Job: hold an overtravel switch beside a lift, so that it sees the carriage's side wall when the lift runs too far.

The switch is an inductive type with an M12 × 1 body, 50 mm long. It mounts off a rack post whose outboard face is flat and 160 mm deep. Measure from that face's front edge, x outboard and y forward. The switch lies along x at y = 75. The wall passes at x = 50, and the sensing face must be settable to 2 or 3 mm short of it, then locked.

There is no load beyond the switch, its cable and the odd knock, but the setting must not drift. Each lift has four of these, at the top and bottom of both posts; ten lifts a year make 40.

A flat plate on the post's side face is enough: 160 × 50 × 15 mm, S355, welded on with the frame. It overlaps the post by 60 mm for the seams and reaches 100 mm forward. That leaves 25 mm of plate around the switch's axis in front, above and below.

The switch screws straight into the plate. At 1 mm pitch, 15 mm gives fifteen threads, so turning the body sets the gap and one thin nut locks it. With the plate at x = 0 to 15, there are 35 mm left to the passing wall for the nut and the sensing end.

The outline is laser-cut and the hole drilled and tapped M12 × 1. The thread is masked for painting. The hole is on the plate's mid-height, so turning the plate over suits the other side.

CAD program (CadQuery, mm):

```python
"""Limit tab, about the plate's middle: X to the rear, Y up, Z through its thickness.

LUG_FRONT and LIMIT_Y count to the rear from a line 30 mm behind the post's front edge.
"""

import cadquery as cq

PLATE = 15
LUG_W = 160
LUG_FRONT = -130
SWITCH = (12, 50)
LIMIT_TAB = 50
LIMIT_Y = -105
size = (LUG_W, LIMIT_TAB)
t = PLATE
corner = 10
holes = [(SWITCH[0], [(LIMIT_Y - LUG_FRONT - LUG_W / 2, 0)])]

plate = cq.Workplane("XY").box(*size, t).edges("|Z").fillet(corner)
for d, places in holes:
    plate = plate.cut(
        cq.Workplane("XY").pushPoints(places).circle(d / 2).extrude(t, both=True)
    )

result = plate
```
